**Guide for a robot's main harness across its turning deck**

- The harness is a sleeved bundle 34 mm thick. It leaves a clamp on the deck, runs outward, then turns up towards the moving arm.
- Datum: the turning axis and the deck's top face; x points sideways, y to the rear.
- The clamp's outer end is at x = −123. The harness leaves it at y = −29, 42 mm above the deck, along −x.
- It must leave the guide straight up at x = −474, y = −29, about 225 mm above the deck.
- A flat steel bracket supports the guide from behind; its face is at y = −8.
- The harness may not bend tighter than 110 mm at its middle.
- A rubber bush goes in each mouth.
- Oil mist, dust and the odd knock from a boot. We need 120 a year.

The path is two straight runs with one right angle, so a single bent tube covers it and shields the harness from knocks. S235 tube is cheap, bends cold and can be welded to the steel bracket. It is painted after welding.

Tube of 42 × 2.5 mm has a 37 mm bore, which leaves 3 mm for the 34 mm harness to slide in. With its axis at y = −29 the tube just touches the bracket's face at y = −8.

The bend radius is 126 mm, three tube diameters, and above the harness's limit of 110.

The lower mouth is at x = −130, 7 mm from the clamp, which leaves room for the bush's rim. The upper mouth ends 224 mm above the deck. Straight runs of 218 and 56 mm remain beside the bend for the bender to hold.

CAD program (CadQuery, mm):

```python
"""Deck conduit. x and y are from the turning axis; the deck's top face is at z = 346."""

import cadquery as cq

CONDUIT_Y, CONDUIT_Z = -29, 388
CONDUIT, CONDUIT_WALL, CONDUIT_BEND = 42, 2.5, 126
CONDUIT_X = -474
CONDUIT_ENDS = (-130, 570)

path = (
    cq.Workplane("XZ", origin=(0, CONDUIT_Y, 0))
    .moveTo(CONDUIT_ENDS[0], CONDUIT_Z)
    .lineTo(CONDUIT_X + CONDUIT_BEND, CONDUIT_Z)
    .tangentArcPoint((CONDUIT_X, CONDUIT_Z + CONDUIT_BEND), relative=False)
    .lineTo(CONDUIT_X, CONDUIT_ENDS[1])
)

result = (
    cq.Workplane("YZ", origin=(CONDUIT_ENDS[0], CONDUIT_Y, CONDUIT_Z))
    .circle(CONDUIT / 2)
    .circle(CONDUIT / 2 - CONDUIT_WALL)
    .sweep(path)
)
```
